A rover's lift-off hood stands on a border along the top of the frame. This part is that border on one long side. x = 0 is the frame's outer edge, with inward negative; y = 0 is the middle of the length; z = 0 is the top of the frame.

- Below: an aluminium profile 40 wide, its slot for M6 nuts along x = −20.
- At both ends: the cross borders, whose inner edges are 1,156 apart. No gap should show.
- Above: two hood cleats, each held by one M5 screw at x = −30, y = ±345. The screw reaches 7 mm below the cleat.
- Load: the hood weighs about 11 kg and is held at eight cleats, so 13 N each, plus handling.
- The rover is short of mass: stay under 0.8 kg.
- Four a year.

Flat bar of 6061, 40 × 8, matches the profile's width and is sawn to 1,156 mm. The 8 mm are there for the M5 threads, which take the screws' full 7 mm.

As a solid bar it would weigh 1.0 kg. Six pockets from below, 24 wide and 5.5 deep, take out about 0.35 kg and leave 0.65. They leave a 2.5 mm top and 8 mm edges, so the sill still looks solid and sits flat on the profile. Around every screw the full thickness stays for 12 mm each way, and the last 22 mm at both ends stay solid too.

Three M6 screws at y = −430, 0 and 430 hold it to the slot, clear of the cleats. The pockets' corners have a 6.5 mm radius for an ordinary cutter. The bar is anodised.

The part in build123d (millimetres):

```python
"""Side sill."""

from collections import namedtuple
from build123d import *

CLEAR = {3: 3.4, 4: 4.5, 5: 5.5, 6: 6.6, 8: 9.0}
FRAME_W = 1050
PROFILE = 40
RAIL_X = (FRAME_W - PROFILE) / 2
SILL_W, SILL_T, SILL_Y, SILL_SCREWS = 40, 8, 618, (-430, 0, 430)
TOP_X = 379
Wall = namedtuple("Wall", "foot head stay")  # from the middle to its lower and upper edge, and to its stays
SIDE_WALL = Wall(FRAME_W / 2 - 4, TOP_X + 2, 345)
CLEAT_SCREW = 26
SILL_POCKET = (24, 5.5)
POCKET_LAND = 12
POCKET_END = 22
HANGING = (Align.CENTER, Align.CENTER, Align.MAX)


def above(z, points=((0, 0),)):
    """Places on a face that looks toward +z."""
    return [Pos(x, y, z) for x, y in points]


def drill(places, d, depth):
    with Locations(*places):
        Cylinder(d / 2, depth, align=HANGING, mode=Mode.SUBTRACT)


def bar_pockets(width, length, pocket, screws):
    """Along the underside of a sill or bar, with a land at each of its screws."""
    ends = [POCKET_END - length / 2, *[y + side * POCKET_LAND for y in sorted(screws) for side in (-1, 1)], length / 2 - POCKET_END]
    with BuildSketch(mode=Mode.PRIVATE) as pockets:
        for start, end in zip(ends[::2], ends[1::2]):
            if end - start > pocket[0]:
                with Locations((-width / 2, (start + end) / 2)):
                    RectangleRounded(pocket[0], end - start, 6.5)
    extrude(pockets.sketch, pocket[1], mode=Mode.SUBTRACT)


length = 2 * (SILL_Y - SILL_W)
wall = SIDE_WALL
edge = FRAME_W / 2
slot = RAIL_X

with BuildPart() as sill:
    Box(SILL_W, length, SILL_T, align=(Align.MAX, Align.CENTER, Align.MIN))
    drill(above(SILL_T, [(slot - edge, y) for y in SILL_SCREWS]), CLEAR[6], SILL_T)
    drill(above(SILL_T, [(wall.foot - CLEAT_SCREW - edge, y) for y in (-wall.stay, wall.stay)]), 5, SILL_T)  # M5
    bar_pockets(SILL_W, length, SILL_POCKET, (*SILL_SCREWS, -wall.stay, wall.stay))

result = sill.part
```
